In an underwater gripper, a nut inside a dry tube moves a yoke outside in the sea. The rod between them is this job. Datum, with the jaws partly open: the nut's front face, z forward. The nut has an M6 × 0.75 thread open to its front. The yoke's rear face is at z 72, with a like thread 9 mm deep. From there the rod moves 3.3 mm back and 8 mm forward, at about 2 mm/s. Neither nut nor yoke can turn in service, and the yoke's flat tongue must lie in the jaws' plane, either side up. It runs in a plain plastic bush of 8.05 mm bore from z 10 to 20, and through a rubber seal for an 8 mm rod from z 47.6 to 50. It pulls 1.5 kN to grip, and up to 2.5 kN while towing. Salt water and silt outside, and no grease can be relied on. One for each robot, 1,200 a year.

A rubber seal wants a smooth, round surface that does not rust. Ground, cold-drawn bar in 316 stainless is bought at 8 mm, so the sliding length is only polished, and just the ends are turned.

The 8 mm length runs from z 0 to 72. Over the whole stroke the seal touches it between about z 39 and 54, far from either thread. Both ends step down to M6 × 0.75, 9 mm long into the nut and 8 mm into the yoke. The rear shoulder seats on the nut. The yoke is screwed up to the front shoulder, then turned back by up to half a turn until its tongue lies in the jaws' plane. That leaves a gap of up to 0.38 mm, which the drive's travel takes up; the thread bears the pull.

A relief groove of 5 mm at each shoulder lets the thread run home. It is also the weakest section: 2,500 N on 19.6 mm² is 127 MPa, which cold-drawn 316 bears with a wide margin. The fine thread keeps its core at about 5.1 mm, so it is no weaker than the groove.

CAD program (OpenSCAD, mm):

```openscad
// Push rod. The nut's front face, z 0 in the brief, is at z 250 here.

$fn = 96;

NUT_FRONT = 250;
PIVOT_Z = 330;
YOKE_BACK = -8;

// cold-drawn, ground bar: [diameter, z] or [diameter, z, chamfer]
ROD_OUT = [
    [6, 241, 0.6],
    [6, 248.6],
    [5, 248.6],
    [5, NUT_FRONT],
    [8, NUT_FRONT, 0.3],
    [8, PIVOT_Z + YOKE_BACK, 0.6],
    [5, PIVOT_Z + YOKE_BACK],
    [5, 323.4],
    [6, 323.4],
    [6, 330, 0.6]
];

// The point at a distance from one point toward another.
function toward(from, to, distance) =
    from + (to - from) * distance / norm(to - from);

// [radius, z] along a turned outline, with its chamfers; the end faces run to the axis.
function chamfered(row) =
    let (
        low = [0, row[0][1]],
        high = [0, row[len(row) - 1][1]],
        spots = concat([low], [for (p = row) [p[0] / 2, p[1]]], [high])
    )
    concat(
        [low],
        [for (k = [1 : len(row)])
            let (p = row[k - 1])
            each (len(p) == 3
                ? [for (way = [-1, 1]) toward(spots[k], spots[k + way], p[2])]
                : [spots[k]])],
        [high]
    );

module turned(outside) {
    rotate_extrude()
        polygon(chamfered(outside));
}

turned(ROD_OUT);
```
